- Job: the floating housing round a floor robot's main brush. It guides dirt up to the bin's inlet.
- Datum: the robot's centre at floor level, y to the rear, x to the left, mm.
- Brush: 39 across, from x -76 to 75, on the axis y 0, z 19.5. It is put in from below.
- Right end of the brush: a fixed bearing cap, 13 across.
- Left end: a gear case closes the housing at x 80.5, on two 2.2 screws at y -17.5, z 40 and y 34, z 7.5. Its motor, 27.7 across, lies ahead of the housing on y -36.2, z 33.4, from x 42.5 to 80.5.
- Guard: it clips on from below and holds the bearing cap up in the housing. Its four hooks, 7 wide, catch at z 18.5 on the front and rear walls, at x -48 and 55.
- Hinge: two chassis forks, 3 thick, at x -65.5 and 33.5, with slots 4.7 wide at y -54, z 15. The housing swings up 5.4 degrees.
- Bottom cover: from z 8.5 to 11, open from y -33 to 42. It shuts the slots from below, and the housing's arms rest on two of its pads at y -36, z 12.
- Outlet: a flexible duct on the 45 degree plane y + z = 54.1, centred on y 20.5. Inside, it is 15 high and 58 to 74 wide; its wall is 0.7.
- Room: x ±98 from y -47 to 43, and x ±84 ahead of that to y -60; up to z 50, under a slope y + z = 68.5.
- Load: a jammed brush pulls with 15 N. Grit, hair, damp.
- 100,000 a year.

The brush comes in from below and its gear case from the left, so the housing is a tunnel that is open on both these sides. It is moulded in ABS with 2 mm walls; one slide shapes the left end.

The roof is 3 above the brush, so little air bypasses it. Behind the brush the gap widens to 10.5, and dirt can rise there to the outlet in the 45 degree rear slope. The outlet is cut straight upward through the slope, so it needs no slide of its own.

At the right end a slot of radius 6.6, open below, takes the bearing cap.

Two arms reach forward to the hinge and end in trunnions of 4.4, loose in the 4.7 slots. If the brush jams at its left end, the left one carries 15 x 140.5/99 = 21 N at 1.9 from the arm: 40/8.4 = 4.8 MPa. The lower rim stays 5 above the floor. The roof is at z 44, which leaves the 6 mm that it rises at full swing.

The part in OpenSCAD (millimetres):

```openscad
// Roller deck.

$fn = 96;
eps = 0.01;

WALL = 2;
SMALL_PILOT = 1.75;
ROOF_Z = 50;
ROLLER_Z = 19.5;
ROLLER_END = 80.5;
ROLLER_CASE_SCREWS = [[-17.5, 20.5], [34, -12]];
DECK_PIVOT_Y = -54;
DECK_PIVOT_Z = 15;
DECK_ARMS_X = [-62, 30];
DECK_RIM_Z = 5;
DECK_X0 = -87;
DECK_ARM_Z = 12;
GUARD_CLIPS_X = [-48, 55];
TUNNEL_Y0 = -24.7;
TUNNEL_Y1 = 32.3;
HOOK_Z = 18.5;
PORT_Y = 20.5;
PORT_Z = 33.6;
BELLOWS_WALL = 0.7;
DECK_SLOPE = PORT_Y + PORT_Z;  // y + z of the housing's rear slope

// Extrudes an outline in (y, z) from x0 to x1.
module along_x(x0, x1) {
    translate([x0, 0, 0])
        rotate([90, 0, 90])
            linear_extrude(x1 - x0)
                children();
}

// A rectangular block from z0 up to z1; it narrows by the draft on the way.
module pad(x0, x1, y0, y1, z0, z1, draft = 1) {
    w = x1 - x0;
    d = y1 - y0;
    narrowing = 2 * (z1 - z0) * tan(draft);
    translate([(x0 + x1) / 2, (y0 + y1) / 2, z0])
        linear_extrude(z1 - z0, scale = [(w - narrowing) / w, (d - narrowing) / d])
            square([w, d], center = true);
}

// The dirt port's trapezoid; squeezed, it is the port as seen from above.
module port(grow = 0, squeeze = 1) {
    half = (7.5 + grow) * squeeze;
    r = 3 * squeeze;
    offset(r) offset(delta = -r)
        polygon([
            [-29 - grow, -half],
            [29 + grow, -half],
            [37 + 1.6 * grow, half],
            [-37 - 1.6 * grow, half]
        ]);
}

module tunnel(inset, below = 0) {
    top = ROLLER_Z + 24.5 - inset;
    slope = DECK_SLOPE - inset * sqrt(2);
    rear = TUNNEL_Y1 - 0.3 - inset;
    front = TUNNEL_Y0 + inset;

    // The front wall leans back and runs into the roof in a large arc.
    r = 24 - inset;
    lean = atan(0.5 / (top - DECK_RIM_Z));
    arc_z = top - r;
    arc_y = front + (arc_z - DECK_RIM_Z) * tan(lean) + r / cos(lean);
    steps = 48;

    polygon(concat(
        [[front, DECK_RIM_Z - below]],
        [for (i = [0:steps])
            let (a = 180 - lean - i * (90 - lean) / steps)
            [arc_y + r * cos(a), arc_z + r * sin(a)]],
        [
            [slope - top, top],
            [rear, slope - rear],
            [rear + 0.3, DECK_RIM_Z - below]
        ]
    ));
}

module idle_slot() {
    along_x(DECK_X0 - 1, DECK_X0 + 3)
        hull() {
            translate([0, ROLLER_Z]) circle(6.6);
            circle(7);
        }
}

module tunnel_body(inset, end, below = 0) {
    intersection() {
        along_x(DECK_X0 - 1, end) tunnel(inset, below);
        pad(DECK_X0 + inset, 120, -60, 60, DECK_RIM_Z - below, ROOF_Z, 0.6);
    }
}

// Each clip of the guard: on the tunnel's outer face, with -y looking outward.
module guard_clips() {
    for (x = GUARD_CLIPS_X, side = [[TUNNEL_Y0, 0], [TUNNEL_Y1, 180]])
        translate([x, side[0], 0])
            rotate([0, 0, side[1]])
                pad(-5, 5, -1.15, 1, DECK_RIM_Z, HOOK_Z - 0.05, 0.5);
}

module deck_arm(x) {
    pad(x - 1.6, x + 1.6, DECK_PIVOT_Y - 3.5, TUNNEL_Y0 + 1.5, DECK_ARM_Z, DECK_PIVOT_Z + 3.5);
    along_x(min(x, x + 5.4 * sign(x)), max(x, x + 5.4 * sign(x)))
        translate([DECK_PIVOT_Y, DECK_PIVOT_Z])
            circle(d = 4.4);
}

module screw_block(y, z, base) {
    intersection() {
        pad(ROLLER_END - 7, 90, y - 2.6, y + 2.6, base, z + ROLLER_Z + 2.4);
        translate([0, -60, 0]) cube([ROLLER_END, 120, 60]);
    }
}

module deck_pilots() {
    for (s = ROLLER_CASE_SCREWS)
        along_x(ROLLER_END - 5.6, ROLLER_END + eps)
            translate([s[0], s[1] + ROLLER_Z])
                circle(d = SMALL_PILOT);
}

module roller_deck() {
    difference() {
        union() {
            tunnel_body(0, ROLLER_END);
            screw_block(ROLLER_CASE_SCREWS[0][0], ROLLER_CASE_SCREWS[0][1], 30);
            screw_block(ROLLER_CASE_SCREWS[1][0], ROLLER_CASE_SCREWS[1][1], DECK_RIM_Z);
            guard_clips();
            for (x = DECK_ARMS_X) deck_arm(x);
        }
        tunnel_body(WALL, 90, eps);
        idle_slot();
        translate([0, PORT_Y, 20])
            linear_extrude(ROOF_Z - 20)
                port(BELLOWS_WALL, sqrt(0.5));
        deck_pilots();
    }
}

roller_deck();
```
